In a robot's wrist, a small servo motor drives a strain wave unit directly in line, and one piece must join both to the wrist housing on a common axis. Measured forward from the motor's mounting face, the housing's front face is at 3 mm, with a 60 mm bore behind it, and the unit's seat must be at 19 mm. The motor has a 30 mm pilot, 2.5 mm high, and four M3 screws on a 46 mm circle; the unit has a 48 mm spigot reaching 4 mm back, an 80 mm flange, and eight M4 screws on a 72 mm circle that run through into the housing. Inside, an 18 mm hub and, from 16 mm onward, a 43 mm flexing cup must turn freely. Peak torque is 34 N m; 150 a year.

Three fits have to share one axis, since a strain wave unit dislikes an off-centre input. A single turned piece does that: a 59.97 mm spigot, 3 mm long, enters the housing, a 30 mm bore takes the motor's pilot, and a 48 mm bore takes the unit's spigot.

The 30 mm bore runs 14 mm deep and clears the hub by 6 mm all round. There it opens to 48 mm, 2 mm before the flexing cup begins.

The flange is 80 mm across, like the unit's, and 16 mm thick. Eight 4.5 mm holes let the unit's own screws clamp everything to the housing, so the flange needs no screws of its own. The motor's M3 threads are 9 mm deep from the back. Even with the drill's point, about 3.5 mm of metal stays between them and the wider bore.

Aluminium 6061-T6 keeps weight off the wrist and is strong enough for 34 N m in a solid flange. It is anodised against wear and corrosion.

The part in FreeCAD (millimetres):

```python
"""Wave adapter."""

import math
import FreeCAD as App
import Part
from FreeCAD import Vector

LEAD_IN = 0.5
PITCH = {3: 0.5, 4: 0.7, 5: 0.8, 6: 1, 8: 1.25, 10: 1.5, 12: 1.75, 14: 2, 16: 2}
TAP_DRILL = {3: 2.5, 4: 3.3, 5: 4.2, 6: 5, 8: 6.8, 10: 8.5, 12: 10.2, 14: 12, 16: 14}
CLEAR = {3: 3.4, 4: 4.5, 5: 5.5, 6: 6.6, 8: 9, 10: 11, 12: 13.5, 14: 15.5, 16: 18}
TWIST_MOTOR = {"pilot": 30, "pcd": 46, "screw": 3}
WRIST_FRONT = -32
WAVE_SEAT = -48
WAVE_PCD = 72


def polar(r, angle):
    return r * math.cos(math.radians(angle)), r * math.sin(math.radians(angle))


def circle_of(count, pcd, start=0):
    return [polar(pcd / 2, start + k * 360 / count) for k in range(count)]


def spin(points):
    """Revolves a section (radius, z) about the z axis."""
    corners = [Vector(r, 0, z) for r, z in points]
    face = Part.Face(Part.makePolygon(corners + corners[:1]))
    return face.revolve(Vector(0, 0, 0), Vector(0, 0, 1), 360)


def stepped(steps, side):
    """Half section (radius, z) of steps (diameter, length) from z = 0, outside (1) or inside (-1), with a lead-in on each free edge."""
    points, z = [], 0
    for k, (d, length) in enumerate(steps):
        for at, along, other in ((z, 1, k - 1), (z + length, -1, k + 1)):
            free = not 0 <= other < len(steps) or side * (d - steps[other][0]) >= 4 * LEAD_IN
            points += [(d / 2 - side * LEAD_IN, at), (d / 2, at + along * LEAD_IN)][::along] if free else [(d / 2, at)]
        z += length
    return points


def turned(outer, inner):
    """A turned blank from its outer and inner steps."""
    return spin(stepped(outer, 1) + stepped(inner, -1)[::-1])


def holes(level, at, section):
    """Holes that go up from level, with a drill point at the end of their section (radius, depth)."""
    r, depth = section[-1]
    hole = spin([(0, 0), *section, (0, depth + r * math.tan(math.radians(20)))])
    return [hole.translated(Vector(x, y, level)) for x, y in at]


def drilled(level, at, d, depth):
    return holes(level, at, [(d / 2, 0), (d / 2, depth)])


def tapped(level, at, m, depth):
    r = TAP_DRILL[m] / 2
    return holes(level, at, [(m / 2, 0), (m / 2, depth), (r, depth), (r, depth + 2 * PITCH[m])])


def motor_holes(motor):
    return circle_of(4, motor["pcd"], 45)


WAVE_SCREWS = circle_of(8, WAVE_PCD, 22.5)
WAVE_ADAPTER = ([(59.97, 3), (80, WRIST_FRONT - WAVE_SEAT)], [(TWIST_MOTOR["pilot"], 14), (48, 5)])
WAVE_ADAPTER_CUTS = drilled(3, WAVE_SCREWS, CLEAR[4], 17) + tapped(0, motor_holes(TWIST_MOTOR), TWIST_MOTOR["screw"], 9)

part = turned(*WAVE_ADAPTER)
part = part.cut(WAVE_ADAPTER_CUTS)

result = part
Part.show(result)
```
